- One of two equal plates that hold a pivot pin between them. The barrel of a firefighting robot tilts on two such pins, from 0 to 40°.
- Datum: the pin's axis. The pin is 34.9 mm, to turn in 35 mm holes.
- Below is a steel foot plate that rises forward at 36.9°. Its top face is 121 mm from the axis, measured square to it. It reaches 42 mm down the slope and 173 mm up the slope from the pin.
- A 20 mm thick lug with a 40 mm end radius swings between the two plates. Their inner faces are 22 mm apart.
- The barrel's cross plates swing overhead, never nearer than 70 mm to the axis.
- Load: up to 14 kN across the pin, in any direction square to it, shared by the pair.
- Outdoors, wet.
- 120 a year.

Each plate takes 7 kN from the pin down to a sloping foot. I laser-cut it from 12 mm S235, which welds straight to the foot. The pin then bears on the hole with 7,000 / (35 × 12) = 17 MPa.

Round the pin the outline is a 36.5 mm radius. That leaves 19 mm of steel round the hole, and stays clear of the barrel's cross plates. From there the plate widens to a base 199 mm long, nearly all of the foot, set mostly up the slope from the pin. A 7 kN pull along the foot bends the base with only 7,000 × 121 / 79,000 = 11 MPa. The front end finishes as a 12 mm high edge instead of a sharp point, so the weld can run to its end.

Welding pulls plates out of line, so both holes of a pair are bored together afterwards, to 35 mm. The model shows the bored hole; the laser cuts it to only 32 mm, which leaves 1.5 mm all round to bore away.

The model, in OpenSCAD:

```openscad
// Pivot cheek. About the pivot pin.

$fn = 96;

X_REAR = -1040;
REAR_TOP = 680;
DECK = 1040;
DECK_REAR = -560;
PIVOT = [-785, 1035];
PIVOT_D = 35;
FOOT_T = 10;
CHEEK_T = 12;
PIVOT_FOOT = [375, 590];

function polar(r, angle) = r * [cos(angle), sin(angle)];

REAR_SLOPE = atan2(DECK - REAR_TOP, DECK_REAR - X_REAR);

// [x, z] of a point over the rear slope.
function on_slope(along, height) =
    [X_REAR, REAR_TOP] + polar(along, REAR_SLOPE) + polar(height, REAR_SLOPE + 90);

heel = on_slope(PIVOT_FOOT[0] + 8, FOOT_T) - PIVOT;
toe = on_slope(PIVOT_FOOT[1] - 8, FOOT_T) - PIVOT;
nose = on_slope(PIVOT_FOOT[1] - 8, FOOT_T + 12) - PIVOT;

linear_extrude(CHEEK_T, center = true)
    difference() {
        union() {
            polygon([heel, toe, nose, polar(36, 85), polar(36, 215)]);
            circle(36.5);
        }
        circle(d = PIVOT_D);
    }
```
